Ten bearing rollers, 2.5 mm in diameter and 2.4 mm long, must be kept apart in a row and handled as one unit when the guide of an air slide is put together. They lean 45° to one side and the other by turns, between two facing 90° grooves whose roots lie 1.77 mm from the row's centre line and whose steel faces are 1 mm apart. The closed raceways leave 36.5 mm of length at the least, the moving table's floor is 2.8 mm below the line and the housing 3.6 mm above it; the rollers carry all the load, and 6,000 rows are built a year.

Loose spacers would be fiddly to feed into closed raceways, so one acetal moulding holds the whole row. Acetal slides well on steel and bends enough for the rollers to snap in.

Spacers of diamond section ride in the grooves with about 0.1 mm of clearance. Two strips, 0.8 mm thick, join them in the 1 mm gap. The height is 5.4 mm. At a pitch of 3.4 mm the cage is 35 mm long and keeps 1.5 mm for creep.

Each pocket is 2.6 mm along the row and 2.5 mm along the roller. Its slanted ends hold the roller endwise, and lips 2.3 mm apart keep it from falling out. Every second pocket is turned round, which crosses the rollers.

The lips of one side lie above the middle and those of the other below it, so none is an undercut and the mould needs no slides for them.

CAD program (FreeCAD, mm):

```python
"""Roller cage. Resin spacers that ride in the V-grooves, joined by two strips in the gap. The rollers snap in between them."""

import FreeCAD as App
import Part
from FreeCAD import Vector

ROLLER_PITCH = 3.4
ROLLERS = 10
CAGE_T, CAGE_H, CAGE_END, SPACER_VEE, SPACER_T = 0.8, 5.4, 0.9, 1.6, 2.6
POCKET_L, POCKET_W, POCKET_MOUTH = 2.6, 2.5, 2.3  # along the row, along the roller, and between the lips
CAGE_LIP_X, CAGE_LIP_Z = (0.3, 0.85), (0.1, 0.7)  # foot and tip of a lip beside the roller's axis, and its two ends
CAGE_L = (ROLLERS - 1) * ROLLER_PITCH + POCKET_L + 2 * CAGE_END
ROLLER_Y = [(k - (ROLLERS - 1) / 2) * ROLLER_PITCH for k in range(ROLLERS)]


def roller_pocket():
    """The room of a roller whose axis leans toward +x. The pocket's slanted ends hold it endwise, and four lips close over its flanks.

    The lips of one side lie above the middle and those of the other below it, so that none is an undercut in the mould.
    """
    low, high = CAGE_LIP_Z
    foot, tip = (low - x for x in CAGE_LIP_X)
    outline = Part.makePolygon([
        Vector(foot, POCKET_L / 2, low),
        Vector(-SPACER_T, POCKET_L / 2, low),
        Vector(-SPACER_T, POCKET_MOUTH / 2, low),
        Vector(tip, POCKET_MOUTH / 2, low),
        Vector(foot, POCKET_L / 2, low),
    ])
    lip = Part.Face(outline).extrude(Vector(high - low, 0, high - low))
    lips = [lip, lip.mirror(Vector(0, 0, 0), Vector(0, 1, 0))]
    lips += [s.rotated(Vector(0, 0, 0), Vector(0, 1, 0), 180) for s in lips]
    room = Part.makeBox(CAGE_H, POCKET_L, POCKET_W, Vector(-CAGE_H / 2, -POCKET_L / 2, -POCKET_W / 2))
    room = room.rotated(Vector(0, 0, 0), Vector(0, 1, 0), 45)
    return room.cut(lips).removeSplitter()


def pocket_places():
    """Every second pocket is turned round, which crosses the rollers."""
    return [App.Placement(Vector(0, y, 0), App.Rotation(Vector(0, 0, 1), 180 * k)) for k, y in enumerate(ROLLER_Y)]


half = [
    (CAGE_T / 2, -CAGE_H / 2),
    (CAGE_T / 2, -(SPACER_VEE - CAGE_T / 2)),
    (SPACER_T / 2, -(SPACER_VEE - SPACER_T / 2)),
    (SPACER_T / 2, SPACER_VEE - SPACER_T / 2),
    (CAGE_T / 2, SPACER_VEE - CAGE_T / 2),
    (CAGE_T / 2, CAGE_H / 2),
]
points = [Vector(x, -CAGE_L / 2, z) for x, z in half + [(-x, -z) for x, z in half]]
cage = Part.Face(Part.makePolygon(points + points[:1])).extrude(Vector(0, CAGE_L, 0))
pocket = roller_pocket()
cage = cage.cut([pocket.transformed(place.toMatrix()) for place in pocket_places()])

result = cage.removeSplitter()
Part.show(result)
```
